A side-opening engine hood weighs about 12 kg with its lamp, and its weight acts 0.7 m from an upright hinge axis. A post on the machine's deck carries the hinge.

Datum: hinge axis, at the deck's top face.
- Two hinge lugs, 20 mm thick and 26 mm wide, reach 30 mm from the axis to the post. Their outer faces are 136 and 318 mm above the deck. They are welded on.
- When the hood is 60 degrees open, the tails of its arms stop against the post's face, 30 mm behind the axis.
- A battery begins 94 mm behind the axis.
- The hood's free edge is 1.43 m away and must hold its place over a 3 mm seam.
- Vibration, dust and rain.
- Two posts per machine, 120 a year.

Stiffness decides here, not strength: a small twist at the post shows at an edge 1.43 m away. A closed section resists both bending and torsion, so the post is a length of square hollow section in S355, 50 × 50 × 6 mm, sawn square and welded to the deck.

The hood's weight makes 12 × 9.81 × 0.7 = 82 N m. On this section that is about 7 MPa, and the post's bending lowers the hood's free edge by roughly 0.4 mm, well inside the 3 mm seam.

The tube's corners have a 12 mm outer radius, which leaves a flat 26 mm wide: exactly the lugs' width, so they weld on a flat face. The same face stops the arms' tails.

At 50 mm deep the post ends 80 mm behind the axis, 14 mm short of the battery. The tube's length of 345 mm carries it 27 mm above the upper lug, which leaves room for that weld.

The deck shuts the tube at its foot, so with an open top it would hold up to half a litre of rain and rust from inside. A 3 mm steel cap closes it, and makes the post 348 mm high. The cap is 44 mm square, 3 mm short of the tube's faces all round, so its fillet weld lies on the end of the wall and stays off the face that stops the arms' tails. Cap and foot are both welded all round, which seals the hollow.

The model, in build123d:

```python
"""Hinge post. The origin is the middle of its foot, on the deck and 55 mm behind the hinge axis; z is up."""

import math
from build123d import *

BOX_TOP = 505
RING_H = 52
RING_STEP = 8
DECK_Z = BOX_TOP + RING_H + RING_STEP
DECK_T = 30
DECK_TOP = DECK_Z + DECK_T
POST = 50
POST_T = 6
POST_TOP = 940
POST_CAP_T = 3  # the cap is set in by as much, which leaves a ledge for its weld


def grid(size, at=(0, 0)):
    """The four corners of a rectangle."""
    return [(at[0] + a * size[0] / 2, at[1] + b * size[1] / 2) for a in (-1, 1) for b in (-1, 1)]


def belt(circles, inset=0):
    """The face inside a belt that runs anticlockwise round circles; a negative radius is a hollow, none a corner."""
    circles = [(Vector(*c[:2]), c[2] - inset if len(c) > 2 else 0) for c in circles]
    runs, edges = [], []
    for (a, ra), (b, rb) in zip(circles, circles[1:] + circles[:1]):
        way = (b - a).normalized().rotate(Axis.Z, math.degrees(math.asin((ra - rb) / (b - a).length)))
        out = Vector(way.Y, -way.X)
        runs.append((a + out * ra, b + out * rb, way))
    for (start, end, way), (following, _, _) in zip(runs, runs[1:] + runs[:1]):
        edges.append(Edge.make_line(start, end))
        if (following - end).length > 1e-6:
            edges.append(Edge.make_tangent_arc(end, way, following))
    face = Face(Wire(edges))
    return face if face.normal_at().Z > 0 else -face


def outline(corners):
    """A polygon with rounded corners."""
    spots, circles = [Vector(*c[:2]) for c in corners], []
    for k, corner in enumerate(corners):
        before, after = (spots[k] - spots[k - 1]).normalized(), (spots[(k + 1) % len(spots)] - spots[k]).normalized()
        radius = math.copysign(corner[2], before.cross(after).Z) if len(corner) > 2 else 0
        centre = spots[k] + (before + after).rotate(Axis.Z, 90) * (radius / (1 + before.dot(after)))
        circles.append((centre.X, centre.Y, radius))
    return belt(circles)


def pad(size, radius, at=(0, 0)):
    """A rectangle with round corners."""
    a, b, c, d = grid(size, at)
    return outline([(*corner, radius) for corner in (a, c, d, b)])


def window(face, plane=Plane.XY, reach=100):
    extrude(plane * face, reach, both=True, mode=Mode.SUBTRACT)


POST_L = POST_TOP - DECK_TOP
size = (POST, POST)
wall = POST_T
length = POST_L
mitre = 0

with BuildPart() as part:
    extrude(pad(size, 2 * wall), length + size[0])
    window(pad((size[0] - 2 * wall, size[1] - 2 * wall), wall), reach=2000)
    split(bisect_by=Plane((0, 0, length), z_dir=(-math.sin(math.radians(mitre)), 0, math.cos(math.radians(mitre)))), keep=Keep.BOTTOM)
    extrude(Plane.XY.offset(length) * pad([side - 2 * POST_CAP_T for side in size], 2 * wall - POST_CAP_T), POST_CAP_T)  # the cap keeps rain out

result = part.part
```
